One body must hold two diaphragm valves that let either process gas or purge nitrogen into a common outlet, between vacuum and 10 bar. Measured along the flow from the inlet port, the outlet port is at 81, both in the underside, and the purge port at 65 in the top; each has a 7.8 counterbore with a bead 5.8 across and M4 bolts 10.9 to either side: M4 x 12 at the inlet, M4 x 30 at the outlet with about 4.7 in the base beyond a 0.3 gap, and threads at the purge port. Each valve has a seat 3.2 high in all, with a foot 7.06 across and 1.3 high, foils 18.8 across lying 0.2 below its top, and a 28.5 wide actuator with an M20 x 1 foot that needs the foils 8 below the top face; neighbours stand 5.7 before the inlet port and 7.5 beyond the outlet, the base is 30 wide, wetted metal is Ra 0.25 µm, and 1,000 are needed a year.

Both valves drain through their seats into one 4.5 mm gallery, 6 above the underside, which leads to the outlet port. Process gas reaches its valve by a slanted 3 mm hole. Purge runs back from the top port through a second gallery at 13.5, with 3 mm of metal between the two.

Both galleries are drilled from the outlet end and have 6 mm recesses for welded plugs. Every other passage is drilled from a port or a bowl. The body is milled from 316L bar, 89.6 x 28.6 x 28, and electropolished.

The bowls are 29 apart, so the 28.5 actuators clear each other by 0.5. The first stands 11 from the inlet port. At 10, only 0.5 mm would be left between its thread and the notch for the inlet bolt; at 11 it is 1.2.

The inlet notches go down to 6.5 for the short bolts. Those at the outlet stop at 25, which gives the 30 long bolts their 4.7 of thread. Each seat is held by the staked edge of its recess.

The model, in build123d:

```python
"""Block valve body. The underside is at z = 0; x runs toward the outlet, from 10 past the inlet port."""

from collections import namedtuple
from math import radians, tan
from build123d import *

UP = (0, 0, 1)
DOWN = (0, 0, -1)
LEFT = (-1, 0, 0)
ON_BASE = (Align.CENTER, Align.CENTER, Align.MIN)
PITCHES = {3: 0.5, 4: 0.7, 5: 0.8, 12: 1.75, 26: 0.75}  # every other thread has the fine pitch
FINE = 1
DRILL_ANGLE = 140
WIDTH = 28.6
FLANGE_T = 6.5
PORT_X = 10
BOLT_Y = 10.9
BOLT = 4
BOLT_HOLE = 4.5
SEAL_D, SEAL_DEPTH, PORT_D, PORT_DEPTH = 7.8, 1, 4.6, 2
BEAD_D, BEAD_W, BEAD_H, BEAD_FLANK = 5.8, 0.2, 0.2, 0.6  # the W-seal bead on each port's floor; its burnishing to 300 HV is left out
PASSAGE = 4
SLANT_D = 3.5
SIDE_PASSAGE = 3
SLANT_Z = 1.3
BOLT_DEPTH = 7.5
TWIN_SPAN = 81
TWIN_OUT = TWIN_SPAN - PORT_X
TWIN_H, TWIN_BOWLS, PURGE_X, NOTCH_R, MFC_H = 28, (1, 30), 55, 4.3, 25
GALLERY_D = 4.5
GALLERY_Z = 6
PURGE_Z = 13.5
PLUG_D = 6
PLUG_L = 1.5
BOWL, BOWL_THREAD, LEDGE, CHAMBER_D, FLOOR, SIDE_X = 20, -6.3, -8, 17.2, -9.5, 5.8
SEAT_D = 7
SEAT_Z = -11
STAKE = 0.2
Bore = namedtuple("Bore", "at way d depth kind lead", defaults=["drill", None])


def pitch(d):
    return PITCHES.get(d, FINE)


def point(d):
    """Height of a drill's point."""
    return d / 2 / tan(radians(DRILL_ANGLE / 2))


def port(x, z=0, way=UP, depth=PORT_DEPTH, floor=SEAL_DEPTH):
    """A W-seal port: counterbore with its bead, and bore."""
    return [Bore((x, 0, z), way, SEAL_D, floor, "seal"), Bore((x, 0, z), way, PORT_D, depth)]


def pair(x, z, way, d, depth, kind="drill", y=BOLT_Y):
    return [Bore((x, s * y, z), way, d, depth, kind) for s in (-1, 1)]


def slant(x, to_x, to_z, d=SLANT_D, z=SLANT_Z):
    """A passage drilled aslant from the floor of a port to a little past where it meets the next."""
    run = Vector(to_x - x, 0, to_z - z)
    return Bore((x, 0, z), tuple(run.normalized()), d, run.length + d / 4)


def bowl(x, z):
    """The threaded bowl of a valve, with the ledge for the diaphragm and the recess for the seat."""
    steps = (BOWL - FINE, LEDGE), (CHAMBER_D, FLOOR), (SEAT_D, SEAT_Z)
    return [Bore((x, 0, z), DOWN, d, -to, "mill") for d, to in steps] + [Bore((x, 0, z), DOWN, BOWL, -BOWL_THREAD, "thread")]


def gallery(x, z, to_x):
    """A passage drilled in from the outlet end, with the recess for its welded plug."""
    return [Bore((x, 0, z), LEFT, PLUG_D, PLUG_L, "flat"), Bore((x, 0, z), LEFT, GALLERY_D, x - to_x + 1)]


TWIN_FROM, TWIN_TO = -WIDTH / 2, TWIN_OUT + WIDTH / 2 - PORT_X
TWIN_NOTCHES = (-PORT_X, FLANGE_T), (TWIN_OUT, MFC_H)
TWIN_PLUG, *TWIN_DEEP = gallery(TWIN_TO, GALLERY_Z, TWIN_BOWLS[0])
TWIN_HOLES = [*port(-PORT_X), *pair(-PORT_X, 0, UP, BOLT_HOLE, FLANGE_T + 0.3),
              *port(TWIN_OUT, depth=GALLERY_Z + 1), *pair(TWIN_OUT, 0, UP, BOLT_HOLE, MFC_H + 0.3),
              *[h for x in TWIN_BOWLS for h in bowl(x, TWIN_H) + [Bore((x, 0, TWIN_H), DOWN, PASSAGE, TWIN_H - GALLERY_Z + 1)]],
              slant(-PORT_X, TWIN_BOWLS[0] - SIDE_X, TWIN_H + FLOOR, SIDE_PASSAGE), TWIN_PLUG,
              *port(PURGE_X, TWIN_H, DOWN, TWIN_H - PURGE_Z + 1), *pair(PURGE_X, TWIN_H, DOWN, BOLT, BOLT_DEPTH, "tap"),
              *gallery(TWIN_TO, PURGE_Z, TWIN_BOWLS[1] + SIDE_X), Bore((TWIN_BOWLS[1] + SIDE_X, 0, TWIN_H), DOWN, SIDE_PASSAGE, TWIN_H - PURGE_Z + 1)]


def bead(top):
    """The section of a port's bead, from its outer edge down its flank into the bore."""
    r = BEAD_D / 2
    return [(r, top), (r - BEAD_W, top), (r - BEAD_W - BEAD_FLANK, top + BEAD_FLANK)]


def holes(bores):
    """Cuts holes into the part that is being built."""
    for at, way, d, depth, kind, lead in bores:
        floors = [[(d / 2, depth), (0, depth + (kind == "drill") * point(d))]]
        if kind == "tap":
            small, deep = d - (lead or pitch(d)), depth + 2 * (lead or pitch(d))
            floors.append([(small / 2, deep), (0, deep + point(small))])
        if kind == "seal":
            floors = [[(d / 2, depth), (BEAD_D / 2, depth), *bead(depth - BEAD_H), (0, depth - BEAD_H + BEAD_FLANK)]]
        back = 0 if max(map(abs, way)) == 1 else d / 2  # a slanted drill enters through the counterbore
        for floor in floors:
            with BuildSketch(Plane.XZ) as tool:
                Polygon((0, -back), (floor[0][0], -back), *floor, align=None)
            add(Plane(at, z_dir=way) * Rot(0, 0, 50) * Solid.revolve(tool.sketch.face(), 360, Axis.Z), mode=Mode.SUBTRACT)


def notches(x, low, high, toward):
    """Room for two bolt heads, open to the sides and to the end."""
    with BuildSketch(Plane.XY.offset(low)) as waste:
        with Locations([(x + toward * NOTCH_R, s * (BOLT_Y + NOTCH_R)) for s in (-1, 1)]):
            RectangleRounded(4 * NOTCH_R, 4 * NOTCH_R, NOTCH_R)
    extrude(waste.sketch, high - low, mode=Mode.SUBTRACT)


def stake(x, floor):
    """A ring punch has driven the edge of the seat's recess in over the seat's foot."""
    r = SEAT_D / 2
    with BuildSketch(Plane.XZ) as lip:
        Polygon((r - STAKE, floor - STAKE), (r + STAKE, floor - STAKE), (r + STAKE, floor), (r - STAKE, floor), align=None)
    with BuildSketch(Plane.XZ) as dent:
        Polygon((r + STAKE / 2, floor), (r + 1.5 * STAKE, floor - STAKE), (r + 2.5 * STAKE, floor), align=None)
    for ring, mode in (lip, Mode.ADD), (dent, Mode.SUBTRACT):
        add(Pos(x, 0) * Solid.revolve(ring.sketch.face(), 360, Axis.Z), mode=mode)


staked = True

with BuildPart() as p:
    with Locations(((TWIN_FROM + TWIN_TO) / 2, 0)):
        Box(TWIN_TO - TWIN_FROM, WIDTH, TWIN_H, align=ON_BASE)
    for (x, z), toward in zip(TWIN_NOTCHES, (-1, 1)):
        notches(x, z, TWIN_H, toward)
    holes(TWIN_HOLES + TWIN_DEEP)
    if staked:
        for x in TWIN_BOWLS:
            stake(x, TWIN_H + FLOOR)

result = p.part
```
